- Underside of the removable rear half of a gear guard, which also covers the pinion.
- Datum: the gear's axis; x points to the pinion.
- A round flange of 346 stands on the axis and passes through this floor.
- The pinion's bearing neck, 130 in diameter, passes through at x = 462. The guard must pull straight out along +x with the neck in place.
- Walls to be welded on top: an arc of outside radius 440, and a folded hood 176 wide over its outsides, reaching to x = 543 with 7 mm outer corners.
- The front half of the guard begins at x = -1.5.
- A fixed steel deck lies 11 mm below. Eight M16 bolt heads, 10 high, stand on it on a circle of 240 round the neck, which leaves 1 mm between them and the floor.
- It bears only the guard's own weight. 25 a year.

Getting the guard off past the neck decides the shape. A round hole would trap it, so a slot runs from the pinion's place back to the axis and opens into the cut-out for the flange. It is 136 wide, which leaves 3 mm on each side of the 130 neck. The cut-out, of radius 176, leaves 3 mm round the flange.

The slot stays open behind the neck. The deck 11 mm below covers it, so no second plate is needed.

The outline follows the walls: a half disc of radius 440 with a 176 wide tongue out to 543, its corners rounded to 7 like the hood's folds. The straight edge stops 1.5 mm short of the axis, so that the halves don't jam. The plate is flat, laser cut from 3 mm S235.

The model, in build123d:

```python
"""Hood floor."""

import math
from build123d import *

sin = lambda degrees: math.sin(math.radians(degrees))
cos = lambda degrees: math.cos(math.radians(degrees))
UP = (0, 0, 1)


def polar(r, degrees, centre=(0, 0)):
    return centre[0] + r * cos(degrees), centre[1] + r * sin(degrees)


TABLE_X = -35
GUARD_D = 880
GUARD_T = 3
GUARD_SEAM = 0.2
GUARD_PLAY = 3
PINION_HOOD = (176, 543)  # width and reach
TURN_MODULE = 6
GEAR_TEETH = 132
TURN_PINION_TEETH = 22
TURN_PINION_ANGLE = 80
TURN_AT = polar(TURN_MODULE * (GEAR_TEETH + TURN_PINION_TEETH) / 2, TURN_PINION_ANGLE, (TABLE_X, 0))
TURN_NECK = 130
BARREL_FLANGE = 346
DECK_PINION = (TURN_AT[0] - TABLE_X, TURN_AT[1])


def guard_face(round_what, hood=False):
    with BuildSketch() as sketch:
        Circle(GUARD_D / 2)
        if hood:
            RectangleRounded(PINION_HOOD[1], PINION_HOOD[0], 2 * GUARD_T + 1, align=(Align.MIN, Align.CENTER))
        Circle(round_what / 2 + GUARD_PLAY, mode=Mode.SUBTRACT)
        with Locations((GUARD_D / 2 * sin(GUARD_SEAM), 0)):
            Rectangle(GUARD_D, GUARD_D, align=(Align.MAX, Align.CENTER), mode=Mode.SUBTRACT)
    return sketch.sketch


with BuildPart() as part:
    extrude(guard_face(BARREL_FLANGE, hood=True), GUARD_T, dir=UP)
    with BuildSketch():
        SlotCenterToCenter(2 * math.hypot(*DECK_PINION), TURN_NECK + 2 * GUARD_PLAY)  # slides past the reducer's neck
    extrude(amount=GUARD_T, mode=Mode.SUBTRACT)

result = part.part
```
